You are designing the toothed inner part of a servo motor's laminated core: twelve teeth, in a stack 80 mm long.

All sizes are from the shaft's axis. The rotor turns inside, 50.3 mm in radius with its band. Twelve ready-wound bobbins, with a bore 14.2 mm wide, are pushed on from outside and fill the room from radius 53 to 74. After that a yoke ring is pressed over the teeth along the axis; its flats lie at 74 and its outside at 83. Behind every other joint it has a weld notch 2 mm deep, and at least 3.5 mm of iron must remain there.

The teeth must stay one piece until the yoke is on, and must not rattle afterwards. The field alternates at 133 Hz, and peak torque is 70 N m. With 2,000 motors a year, we need 320,000 sheets at the thickness I assume, 0.5 mm.

At 320,000 a year the sheet is stamped, from M400-50A, whose 0.5 mm is thin enough for 133 Hz.

Because the bobbins come from outside, nothing at a tooth's outer end may be wider than its 14 mm shank. Each tooth therefore ends in a dovetail only 10 mm wide, with an 8 mm neck. It is 3 mm high, which leaves 6 mm of yoke behind it, and 4 mm at a weld notch. The tails are drawn 0.015 mm larger all round than their grooves, so the press fit takes up any play. Peak torque puts only 70 / 0.051 / 12 = 114 N on each tooth, on average.

Toward the rotor, bridges 0.5 mm thick join the shoes and make the star one piece. They are thin so that they saturate and let little flux pass from tooth to tooth. The bore is 102 mm, which leaves 0.7 mm to the rotor's band.

CAD program (FreeCAD, mm):

```python
"""Stator sheet. The star of teeth: thin bridges join their shoes, and close the slots toward the rotor."""

import math
import FreeCAD as App
import Part
from FreeCAD import Vector

SHEET_T = 0.5
STATOR_BORE = 102
TEETH, TOOTH_W, SLOT_FROM, SLOT_TO, SLOT_CORNER = 12, 14, 53, 74, 0.5
TOOTH_ANGLE = 360 / TEETH
BRIDGE_L, BRIDGE_T = 3.5, 0.5  # from shoe to shoe, thin enough to saturate
DOVETAIL_NECK, DOVETAIL_W, DOVETAIL_H, DOVETAIL_CORNER, DOVETAIL_GRIP = 8, 10, 3, 0.3, 0.015
Z = Vector(0, 0, 1)


def dovetail(grip=0):
    """On the end of the tooth that points along x; it is grip larger all round than its groove."""
    half = [(SLOT_TO, DOVETAIL_NECK / 2 + grip), (SLOT_TO + DOVETAIL_H + grip, DOVETAIL_W / 2 + grip)]
    return [(x, -y) for x, y in half] + half[::-1]


def upright_edges(shape, radius):
    """The edges along z at this distance from the axis."""
    return [
        e for e in shape.Edges
        if e.BoundBox.ZLength > SHEET_T / 2
        and abs(math.hypot(e.CenterOfMass.x, e.CenterOfMass.y) - radius) < 0.01
    ]


tail, root = dovetail(DOVETAIL_GRIP), math.hypot(SLOT_FROM, TOOTH_W / 2)
tooth = [
    (SLOT_FROM, -TOOTH_W / 2),
    (SLOT_TO, -TOOTH_W / 2),
    *tail,
    (SLOT_TO, TOOTH_W / 2),
    (SLOT_FROM, TOOTH_W / 2),
    (SLOT_FROM, SLOT_FROM * math.tan(math.radians(TOOTH_ANGLE / 2))),  # where two shoes meet
]
points = []
for i in range(TEETH):
    turn = App.Rotation(Z, i * TOOTH_ANGLE)
    points += [turn.multVec(Vector(x, y, 0)) for x, y in tooth]
star = Part.Face(Part.makePolygon(points + points[:1])).extrude(Vector(0, 0, SHEET_T))
star = star.makeFillet(DOVETAIL_CORNER + DOVETAIL_GRIP, upright_edges(star, math.hypot(*tail[1])))
star = star.makeFillet(SLOT_CORNER, upright_edges(star, root))

gap = Part.makeBox(2 * BRIDGE_L, BRIDGE_L, SHEET_T, Vector(STATOR_BORE / 2 + BRIDGE_T, -BRIDGE_L / 2, 0))
gap = gap.makeFillet(SLOT_CORNER, [e for e in gap.Edges if e.BoundBox.ZLength > SHEET_T / 2])
gaps = [gap.rotated(Vector(0, 0, 0), Z, (i + 0.5) * TOOTH_ANGLE) for i in range(TEETH)]
sheet = star.cut(gaps).cut(Part.makeCylinder(STATOR_BORE / 2, SHEET_T))

result = sheet
Part.show(result)
```
